Where a pool robot's drive shaft leaves its dry housing, two lip seals share a 29.95 mm bore. Just outside them a gear overhangs and would push the shaft off centre in the seals. Support the shaft there. It is 16 mm across, ground stainless steel, turns at 200 rpm both ways and loads this point with up to 72 N. From the outer seal's face the bore goes on for 6.2 mm, and the shaft keeps its 16 mm for 5.2, then tapers; at the bore's mouth is a notch 3.3 mm wide and 2.6 deep along the shaft, open through the boss's side at a radius of 18. A rim on the gear, 26 to 29 mm across, turns 0.8 mm beyond the mouth. The place is wet and sandy. Yearly need: 40,000.

Acetal runs on wet steel without grease, and an injection moulding suits a part this small. Of the 5.2 mm of plain bore, the shaft's taper leaves 4.8 to bear. There the pressure is 72/(16 × 4.8) = 0.94 N/mm² at 0.17 m/s, and their product 0.16 N/mm² · m/s. Dry acetal bears only about 0.1 for long, so the bush relies on the water to cool it, and the robot mustn't run long in air. Sand will wear the bore too, and no sum tells how fast: that needs a run in sandy water, with the bore measured before and after. The bore is 16.2 mm, for a running gap of 0.2.

A solid ring from 16 to 30 mm would shrink unevenly. So the section is a channel: an inner ring of about 2.3 mm, an outer one of 1.8, and a 2.6 mm web at the seals' end. The body is 29.3 mm across. Six small ribs reach 29.9, just inside the bore, and centre it without pressing on the whole circumference.

A lug 3 mm wide sits in the notch, so that the bush can't turn with the shaft. Nothing fastens it: the length of 6.2 mm ends flush with the bore's mouth, and the gear's rim keeps it in.

The part in FreeCAD (millimetres):

```python
"""Shaft bush."""

import FreeCAD as App
import Part
from FreeCAD import Vector

SHAFT_D = 16
DRIVE_SEAL_D = 30
SHAFT_BUSH_L, BUSH_LUG = 6.2, 2.5


def block(x0, x1, y0, y1, z0, z1):
    return Part.makeBox(x1 - x0, y1 - y0, z1 - z0, Vector(x0, y0, z0))


def turned(profile):
    """A profile (radius, height) turned about the Z axis."""
    points = [Vector(r, 0, z) for r, z in profile]
    face = Part.Face(Part.makePolygon(points + points[:1]))
    return face.revolve(Vector(0, 0, 0), Vector(0, 0, 1), 360)


def make_shaft_bush():
    """Outside the lip seals, it takes the drive gear's load off them."""
    r, bore, end = DRIVE_SEAL_D / 2 - 0.35, SHAFT_D / 2 + 0.1, SHAFT_BUSH_L
    body = turned([(bore + 0.4, 0), (r - 0.5, 0), (r, 0.8), (r, end), (r - 1.8, end), (r - 2, 2.6), (bore + 2.4, 2.6), (bore + 2.2, end), (bore + 0.5, end), (bore, end - 0.6), (bore, 0.4)])
    lug = block(r - 1, r + 2.8, -1.5, 1.5, end - BUSH_LUG, end)
    # On the -X side, the rib's seam faces inward and is buried in the wall
    rib = turned([(0, 0.8), (0.2, 0.8), (0.6, 2), (0.6, end), (0, end)]).translated(Vector(0.3 - r, 0, 0))
    ribs = [rib.rotated(Vector(0, 0, 0), Vector(0, 0, 1), 30 + 60 * i) for i in range(6)]
    return body.multiFuse([lug] + ribs).removeSplitter()


result = make_shaft_bush()
Part.show(result)
```
